Body of a flush-mount, class II distribution board, for a niche 452 high, 341 wide, 95 mm deep. Datum: middle of the wall's face, x across, y up, z outward. All screws are thread-forming.

- Two rail carriers, 16 wide: 3.9 screws at (±148, 114) and (±148, −100), underside z −73.5, flange along the inner edge down to z −78.5. Rails at y ±75, pushed with 100 N.
- Terminal holder, at either end: 3.9 screws at (±138, ±181), seat z −33; also borne at (±139.5, ±201), z −45. Push 80 N.
- Entry plates, drawn forward out of both ends, 252.5 wide at the rim: foot 283 wide and 1.5 thick at y ±215, z −77.75; ears on z −16, 3.9 screws at (±152, ±196.5); 9.5 mm guides, 30 long, at (±152, ±209).
- Cover 320 x 430, back at z 0: 2.9 screws at (±154, ±184). Its skirt ends at z −4, but between y ±140 at z −15.75.
- Door-frame spigot 324 x 434, to z −14.
- Four wall hooks, 12 x 1.2.

Cables also enter sideways and need tying. 30,000 a year.

The box must insulate, fit the niche and offer many seats at exact depths. Injection-moulded ABS V0 gives all of them in one piece, with 2 mm walls and 1 degree of draft.

A 470 x 360 rim stops on the wall. Behind it the body is 90 deep and 450 x 337 over cheeks and ribs, so it enters freely. It is wide round the rails and narrower at the ends. Slots of 15 x 4 in the rim lie over the niche's gap, where the hooks can drop in.

Both ends are open 253 wide down to a sill at z −78. Two lips there form a 2.2 groove for the plate's foot, and a comb beside them takes cable ties.

Screws of 3.9 get 8 mm bosses with 3.1 pilots. Ribs at y ±61.5 and ±88.5 stand under the edges of each rail's trough, so a push goes into floor and side wall instead of bending the carrier. Eight side knockouts, 25 x 50, hang on 0.6 films.

CAD program (CadQuery, mm):

```python
"""Wall box."""

import cadquery as cq
from math import copysign, radians, tan

WALL, THIN, RIB, WEB = 2, 1.6, 1.2, 0.6  # wall thicknesses
DRAFT, FINE_DRAFT, PLAY = 1, 0.5, 0.25
SCORE = 1
BOSS_D = 8
PILOT_D = 3.1
RIM_W, RIM_H, CORNER_R, DEPTH = 360, 470, 3, 90
MOUTH_W, MOUTH_H, LEDGE_Z = 325, 435, -16  # inside the collar
BELLY_W, BELLY_H, BELLY_R = 320, 298, 7  # the wide middle, round the rails
END_W, FLOOR_H, SILL_Z, ENTRY_W = 292, 426, -78, 253  # the narrow ends and their openings
SLOT_L, SLOT_W, SLOT_X, SLOT_Y = 15, 4, 169.5, 224.5
SIDE_SLOT_PITCH = 81
MARK_X = 174.5
MARK = 3.5
COLLAR_RIBS_Y, COLLAR_RIB_H = (121, 141), 4
ANCHOR_Y, ANCHOR_H, ANCHOR_Z, CLAW_W, SLIT_L, SLIT_Z = 163, 20, -41, 17, 14, -20
SHOULDER_Y, SHOULDER_H, SHOULDER_Z = 173, 14, -36  # step beside each anchor pocket
EAR_X, EAR_Y, PLATE_SCREW_Y, PLATE_BOSS_Z = 152, 209, 196.5, -36
COLUMN_D, COLUMN_Z, HEEL_H, HEEL_Z = 14, -58, 12, -86  # corner sockets for the entry plates' tubes
PILLAR_X, PILLAR_Y, FLUTE_H, FLUTE_Z = 138, 181, 9, -48  # seats for the terminal holder at either end, cored from outside
CHEEK_Y, CHEEK_BEVEL, GUIDES_Y = 225, (5, 12), (-107, -40, 0, 40, 107)
POST_X, POST_Y, POST_D, POST_PILOT_D, REST_Y = 154, 184, 7, 2.3, 152
KNOCKOUTS_Y, KNOCKOUT_W, KNOCKOUT_L, KNOCKOUT_Z, KNOCKOUT_SUNK = (22.5, 128), 25, 50, -60, 0.4
PROP_X, PROP_W, PROP_T = 139.5, 9.5, 2.6  # ribs under the terminal holder's ends
TEETH, TOOTH_PITCH, TOOTH_W, TOOTH_H, TOOTH_Y = 23, 10.5, 6, 8, 221
GROOVE_W, GROOVE_H = 2.2, 3  # on each sill, for the entry plate's foot
PLATE_Y = 215
ROW_PITCH = 150
RAIL_Z = -71.5
TROUGH_W = 27
CARRIER_X = 148
CARRIER_W = 16
FLANGE_H = 5
KEYHOLE_Y = 107
KEYHOLE_SHIFT = 7
BAR_Y = 194
BAR_W = 12
TREAD_Z = -33
TIER_Z = -45
COVER_W = 320
SKIRT_Z = -4
COLLAR_Z = LEDGE_Z - WALL
CHANNEL_W = BAR_W + 2 * PLAY
CARRIER_SCREWS = [(x, y + KEYHOLE_SHIFT) for x in (-CARRIER_X, CARRIER_X) for y in (-KEYHOLE_Y, KEYHOLE_Y)]
LEAN = tan(radians(DRAFT))


def two(x, y=0):
    return [(-x, y), (x, y)]


def four(x, y):
    return two(x, y) + two(x, -y)


def row(count, pitch, y):
    return [(pitch * (i - (count - 1) / 2), y) for i in range(count)]


def pad(w, h, z0, z1, at=((0, 0),), r=0, draft=DRAFT):
    """Blocks, w x h at z0, that narrow by the draft toward z1."""
    base = cq.Workplane("XY", origin=(0, 0, z0)).pushPoints(list(at)).rect(w - 2 * r, h - 2 * r)
    if r:
        base = base.offset2D(r)
    return base.extrude(z1 - z0, taper=draft)


def peg(d, z0, z1, at, draft=FINE_DRAFT):
    """Round bosses or cored holes, d across at z0, that narrow toward z1."""
    return cq.Workplane("XY", origin=(0, 0, z0)).pushPoints(at).circle(d / 2).extrude(z1 - z0, taper=draft)


def tub(inset):
    """The box behind its rim, solid: the outside at inset 0, the room inside at WALL."""
    less, top, floor = 2 * inset, COLLAR_Z + inset, inset - DEPTH
    collar_w, collar_h = MOUTH_W + 2 * WALL - less, MOUTH_H + 2 * WALL - less
    return (
        pad(collar_w, collar_h, WALL, top, r=CORNER_R + WALL - inset)
        .union(pad(END_W - less, collar_h, WALL, SILL_Z - WALL + inset))
        .union(pad(END_W - less, FLOOR_H - less, WALL, floor))
        .union(pad(BELLY_W - less, BELLY_H - less, top, floor, r=BELLY_R - inset))
        .union(pad(collar_w, ANCHOR_H - less, WALL, ANCHOR_Z + inset, [(0, ANCHOR_Y), (0, -ANCHOR_Y)]))
        .union(pad(BELLY_W - less, SHOULDER_H - less, top, SHOULDER_Z + inset, [(0, SHOULDER_Y), (0, -SHOULDER_Y)], CORNER_R - inset))
        .union(pad(2 * EAR_X - less, HEEL_H - less, top, HEEL_Z + inset, [(0, EAR_Y), (0, -EAR_Y)]))
        .union(peg(COLUMN_D - less, top, COLUMN_Z + inset, four(EAR_X, EAR_Y)))
        .cut(pad(END_W - 2 * PILLAR_X + BOSS_D + less, FLUTE_H + less, -DEPTH, FLUTE_Z + inset, four(END_W / 2, PILLAR_Y)))
    )


def arches(side, centres, less, foot, depth):
    """Knockout shapes, round at the top and square at the foot, sunk into a side."""
    w = KNOCKOUT_W - less
    slots = cq.Workplane(side).pushPoints(centres).slot2D(KNOCKOUT_L - less, w, 90).extrude(-depth)
    feet = cq.Workplane(side).pushPoints([(x, y - foot / 2) for x, y in centres]).rect(w, foot).extrude(-depth)
    return slots.union(feet)


box = pad(RIM_W, RIM_H, 0, WALL, r=CORNER_R).union(tub(0))

# Ribs on the collar; those beside the anchor pockets guide the claws of the hollow-wall kit, which is sold apart
collar_x = MOUTH_W / 2 + WALL
for y in COLLAR_RIBS_Y:
    box = box.union(pad(2 * COLLAR_RIB_H, WALL, 0, COLLAR_Z, four(collar_x, y), draft=FINE_DRAFT))
for y in (ANCHOR_Y - (CLAW_W + WALL) / 2, ANCHOR_Y + (CLAW_W + WALL) / 2):
    box = box.union(pad(2 * COLLAR_RIB_H, WALL, 0, SHOULDER_Z, four(collar_x, y), draft=FINE_DRAFT))

# The end walls lie flush with the collar and only bevelled cheeks stand out
reach = CHEEK_Y - FLOOR_H / 2
box = box.union(pad(2 * WALL, reach, WALL, SILL_Z - WALL, four(ENTRY_W / 2, CHEEK_Y - reach / 2)))
bevel_y, bevel_z = CHEEK_BEVEL
cheek_z = SILL_Z - WALL
cheek_y = CHEEK_Y - LEAN * (WALL - cheek_z)
bevel_top_y = cheek_y + LEAN * bevel_z
for way in (1, -1):
    bevel = (
        cq.Workplane("YZ")
        .polyline([
            (way * (cheek_y - bevel_y), cheek_z),
            (way * bevel_top_y, cheek_z),
            (way * bevel_top_y, cheek_z + bevel_z),
        ])
        .close()
        .extrude(RIM_W / 2, both=True)
    )
    box = box.cut(bevel)
box = (
    box.union(pad(WALL, reach, 0, COLLAR_Z, four(EAR_X, CHEEK_Y - reach / 2), draft=FINE_DRAFT))
    .cut(tub(WALL))
    .cut(pad(ENTRY_W, RIM_H + 2 * WALL, WALL, SILL_Z))
)

# On each sill two lips hold the entry plate's foot, and a comb takes cable ties
for way in (1, -1):
    box = (
        box.union(pad(END_W - 2 * WALL, THIN, SILL_Z, SILL_Z + GROOVE_H, [(0, way * (PLATE_Y - (GROOVE_W + THIN) / 2))]))
        .union(pad(ENTRY_W, THIN, SILL_Z, SILL_Z + GROOVE_H, [(0, way * (PLATE_Y + (GROOVE_W + THIN) / 2))], draft=5))
        .union(pad(TOOTH_W, 3 * WALL, SILL_Z, SILL_Z - WALL, row(TEETH, TOOTH_PITCH, way * (TOOTH_Y - WALL))))
        .union(pad(TOOTH_W, WALL, SILL_Z, SILL_Z - TOOTH_H, row(TEETH, TOOTH_PITCH, way * TOOTH_Y)))
    )

# Bosses for carriers, terminal holder and entry plates; posts and rests for the cover
for at, root, top in ((CARRIER_SCREWS, WALL - DEPTH, RAIL_Z - WALL), (four(PILLAR_X, PILLAR_Y), FLUTE_Z + WALL, TREAD_Z)):
    box = box.union(peg(BOSS_D, root, top, at)).cut(peg(PILOT_D, top, root, at))
guides = [p for y in GUIDES_Y for p in two(CARRIER_X - (CARRIER_W + WALL) / 2, y)]
box = (
    box.union(peg(BOSS_D, COLLAR_Z, PLATE_BOSS_Z, four(EAR_X, PLATE_SCREW_Y)))
    .union(pad(2 * WALL, 2 * WALL, COLLAR_Z, PLATE_BOSS_Z, four(EAR_X, PLATE_SCREW_Y + BOSS_D / 2 + 1)))
    .cut(peg(PILOT_D, LEDGE_Z, PLATE_BOSS_Z + WALL, four(EAR_X, PLATE_SCREW_Y)))
    .union(peg(POST_D, LEDGE_Z, 0, four(POST_X, POST_Y)))
    .cut(peg(POST_PILOT_D, 0, LEDGE_Z, four(POST_X, POST_Y)))
    .union(pad(POST_D, THIN, LEDGE_Z, SKIRT_Z, four((COVER_W - POST_D - 1) / 2, REST_Y)))
    .union(pad(RIB, BOSS_D, WALL - DEPTH, RAIL_Z - 2 * WALL, guides, draft=FINE_DRAFT))
)

# Stepped ribs bear the carriers under each rail, and props bear the terminal holder's ends
seats = four(CARRIER_X, (ROW_PITCH - TROUGH_W) / 2) + four(CARRIER_X, (ROW_PITCH + TROUGH_W) / 2)
steps = [(x + copysign(WALL, x), y) for x, y in seats]
box = (
    box.union(pad(CARRIER_W + WALL, THIN, WALL - DEPTH, RAIL_Z - WALL - FLANGE_H, seats, draft=FINE_DRAFT))
    .union(pad(CARRIER_W - RIB, THIN, WALL - DEPTH, RAIL_Z - WALL, steps, draft=FINE_DRAFT))
    .union(pad(PROP_W, PROP_T, WALL - DEPTH, TIER_Z, four(PROP_X, BAR_Y + (CHANNEL_W + WALL) / 2), draft=FINE_DRAFT))
)

# Fixing slots and centre marks in the rim
upright = four(SLOT_X, SIDE_SLOT_PITCH) + four(SLOT_X, 2 * SIDE_SLOT_PITCH) + four(SLOT_X, SLOT_Y - (SLOT_L - SLOT_W) / 2)
level = four(SLOT_X - (SLOT_L - SLOT_W) / 2, SLOT_Y)
mark = (
    cq.Workplane("XY", origin=(MARK_X, 0, 0))
    .polyline([(-MARK, -MARK), (0, -MARK), (MARK, 0), (0, MARK), (-MARK, MARK), (0, 0)])
    .close()
    .extrude(WALL)
)
box = (
    box.cut(pad(SLOT_W, SLOT_L, 0, WALL, upright, RIB, draft=0))
    .cut(pad(SLOT_L, SLOT_W, 0, WALL, level, RIB, draft=0))
    .cut(mark)
    .cut(mark.rotate((0, 0, 0), (0, 0, 1), 180))
)

# Side knockouts: a sunk field that runs out at the back, and a score round each
centres = [p for y in KNOCKOUTS_Y for p in two(y, KNOCKOUT_Z - COLLAR_Z)]
for way in (1, -1):
    side = cq.Plane(origin=(way * BELLY_W / 2, 0, COLLAR_Z), xDir=(0, way, 0), normal=(way, 0, -LEAN))
    field = arches(side, centres, 0, KNOCKOUT_L, KNOCKOUT_SUNK)
    score = arches(side, centres, 0, KNOCKOUT_L / 2, WALL - WEB).cut(
        arches(side, centres, 2 * SCORE, KNOCKOUT_L / 2 - SCORE, WALL - WEB)
    )
    box = box.cut(field).cut(score)

# Slits for the claws, closed by a film until one is pushed through
slits = cq.Workplane("XY", origin=(0, 0, SLIT_Z)).pushPoints(four(collar_x, ANCHOR_Y)).box(2 * WALL, SLIT_L, RIB)
box = box.cut(slits)

result = box
```
